Shoppers look through this part: the clear wall of a six-sided display case, with a doorway in front.

Datum is the centre of its lower edge, which is cemented on a flat deck; the front faces -y. A ceiling is cemented on its top edge, 351 mm up. Deck and ceiling are hexagons 233.6 mm across flats, and the wall must be flush with them. Black bands, 234 mm across flats inside, hide the lowest 14 mm and everything above 334 mm.

The door is 82 × 318 mm, centred at x = 0, 174 mm up, and needs 1 mm of gap all round. It shuts flush, against stops cemented inside the wall 3 mm behind its outer face. Hinge leaves 15 mm wide are cemented outside, from the doorway's right edge outwards. Shelves 185 mm across turn inside.

A tug of 50 N on the locked door ends in the left jamb. Dry rooms, up to 35 °C. We build 1,000 a year.

Clear view all round means as few joints as possible, so the body is one 3 mm clear acrylic sheet. The stops, 3 mm behind the outer face, fix that thickness. It is laser cut flat with the doorway, heated only along six bend lines and folded round a form. The flats stay cold and keep their polish and their height.

Outside it measures 233.6 mm across flats, with 7 mm corner radii. Inside, the flats are 113.8 mm from the axis, so the shelves clear them by 21 mm.

The doorway is 84 × 320 mm, from 14 to 334 mm up. The strips left below and above, 14 and 17 mm high, tie the front together and disappear behind the bands. The sheet's ends meet in line with the doorway's right edge, in a 0.5 mm joint. So the joint exists only in those two hidden strips, and no seam shows.

Each hinge leaf still ends about 6 mm short of the bend, on flat sheet.

CAD program (OpenSCAD, mm):

```openscad
// Body.

$fn = 96;

T = 3;                      // walls, covers, door, shelves
THICK = 6;                  // deck, flange, collars; gives an M3 two diameters of thread
BEND_R = 4;                 // inside radius of the line bends; the flats between them are never heated
CEMENT = 0.2;               // bond line of two-part acrylic cement; 0.05 to 0.35 between body and band, as the sheet varies
SEAM = 0.5;                 // butt joint of a bent wall; takes up the error of its length, and is filled with cement
BAND_A = 120;
BAND_H = 70;
INNER_A = BAND_A - T;
BODY_A = INNER_A - CEMENT;
FOOT_H = 10;
CLEAR_H = 320;
LAP = 14;                   // the body reaches so far into the base band
SILL_Z = FOOT_H + BAND_H;
DECK_TOP = SILL_Z - LAP;
DECK_Z = DECK_TOP - THICK;
MID_Z = SILL_Z + CLEAR_H / 2;
CAP_Z = SILL_Z + CLEAR_H;
TOP = CAP_Z + BAND_H;
BLOCK_L = DECK_Z - FOOT_H - T;      // the screw blocks space deck and ceiling from the covers
CEILING_Z = TOP - BLOCK_L - 2 * T;
BODY_H = CEILING_Z - DECK_TOP;
OPENING = 84;

eps = 0.01;

module hexagon(apothem, corner = BEND_R) {
    offset(r = corner)
        circle(r = (apothem - corner) / cos(30), $fn = 6);
}

// A sheet bent round six corners, its ends butted in the front face.
module bent_wall(apothem, height, seam_x) {
    linear_extrude(height)
        difference() {
            hexagon(apothem, BEND_R + T);
            hexagon(apothem - T);
            translate([seam_x - SEAM / 2, -apothem])
                square([SEAM, 4 * T], center = true);
        }
}

// a sill and a lintel stay inside the bands
module opening() {
    translate([-OPENING / 2, -BODY_A - eps, MID_Z - DECK_TOP - CLEAR_H / 2])
        cube([OPENING, BODY_A + eps, CLEAR_H]);
}

difference() {
    bent_wall(BODY_A, BODY_H, OPENING / 2);
    opening();
}
```
